This is the top cover of an indoor transport vehicle: it keeps dirt and hands out and comes off for service. Datum: the vehicle's centre, x forward.

It drops into a shell 796.2 × 576.2 mm inside, with round ends, onto a ledge 3 mm below the rim, and should finish flush. The ledge has M4 threads at (±381, 0), (72, 270), (−72, −270), (−340, 155) and (−348, −76), and M3 threads at (−72, 270), (72, −270), (±222, ±266), (340, ±155) and (−340, −155).

In the middle a 345 mm square plate moves up and down. Above it turns a load plate, 392 mm across its lobes, which has to come off before the cover and its frame can. A frame 456 mm square, already made to fit close round the square plate, hangs under the cover from M4 nuts at (±90, ±216), (±216, ±90) and (±208, ±208). Someone may lean on the cover. Lead-acid batteries stand under its rear end. Slots in the hatch behind them air them, but gas that rises past the slots needs a way out at the top. 150 a year.

The ledge's depth settles the thickness: 3.04 mm DC01 lies flush with the rim and is stiff enough to lean on. Every feature is a cut or a hole, so it is laser-cut and then countersunk.

The outline is 793.8 × 573.8 mm, 1.2 mm clear of the shell all round, so the painted cover drops in without levering. The middle has a 404 mm square opening with corners of radius 48. It leaves 11.75 mm of sheet inside the holes for the side screws of the hanging frame, and the frame closes the rest.

Eighteen 4.5 mm holes take the M4 screws, twelve for the frame and six for the ledge. The nine M3 holes are countersunk, so those heads lie flush. There is also one 8 mm hole at (−338, −54), just behind the batteries, to let out gas that gathers under the cover.

The model, in CadQuery:

```python
"""Deck."""

import math
import cadquery as cq

SHEET_T = 1.9
DECK_T = 3.04
CLEAR = {3: 3.4, 4: 4.5, 5: 5.5, 6: 6.6, 8: 9}
SUNK_M3 = 6.72  # ISO 10642 head
LENGTH = 800
WIDTH = 580
END_R, CORNER_R = 330, 100
LAND = 3  # flat between two rolled radii
END_X = LENGTH / 2 - END_R
DECK_GAP = 1.2
WELL = 404
WELL_R = 48


def four(x, y):
    return [(x, y), (-x, y), (-x, -y), (x, -y)]


INSERT_SCREWS = four(90, 216) + four(216, 90) + four(208, 208)
RIM_SCREWS = [(381, 0), (-381, 0)] + four(72, 270) + four(222, 266) + four(340, 155)
TAB_SCREW, VENT_HOLE = (-348, -76), (-338, -54)
DECK_CAP_SCREWS = [RIM_SCREWS[k] for k in (0, 1, 2, 4, 11)] + [TAB_SCREW]
DECK_SUNK_SCREWS = [p for p in RIM_SCREWS if p not in DECK_CAP_SCREWS]


def plan(inset):
    """The body's plan, inset from the outside of the shell."""
    step, big, small = END_R - CORNER_R, END_R - inset, CORNER_R - inset
    turn = math.asin((WIDTH / 2 - CORNER_R) / math.hypot(step, LAND)) - math.atan2(LAND, step)
    a = cq.Vector(END_X + big * math.cos(turn), big * math.sin(turn))
    b = a + cq.Vector(-math.sin(turn), math.cos(turn)) * LAND
    c = cq.Vector(b.x - small * math.cos(turn), WIDTH / 2 - inset)
    return (
        cq.Workplane("XY")
        .moveTo(a.x, -a.y)
        .threePointArc((END_X + big, 0), (a.x, a.y))
        .lineTo(b.x, b.y)
        .tangentArcPoint((c.x, c.y), relative=False)
        .lineTo(-c.x, c.y)
        .tangentArcPoint((-b.x, b.y), relative=False)
        .lineTo(-a.x, a.y)
        .threePointArc((-END_X - big, 0), (-a.x, -a.y))
        .lineTo(-b.x, -b.y)
        .tangentArcPoint((-c.x, -c.y), relative=False)
        .lineTo(c.x, -c.y)
        .tangentArcPoint((b.x, -b.y), relative=False)
        .lineTo(a.x, -a.y)
        .close()
    )


well = cq.Workplane("XY").rect(WELL, WELL).extrude(DECK_T).edges("|Z").fillet(WELL_R)

deck = (
    plan(SHEET_T + DECK_GAP)
    .extrude(DECK_T)
    .cut(well)
    .faces(">Z")
    .workplane(origin=(0, 0, DECK_T))
    .pushPoints(INSERT_SCREWS + DECK_CAP_SCREWS)
    .hole(CLEAR[4])
    .pushPoints([VENT_HOLE])
    .hole(8)
    .pushPoints(DECK_SUNK_SCREWS)
    .cskHole(CLEAR[3], SUNK_M3, 90)
)

result = deck
```
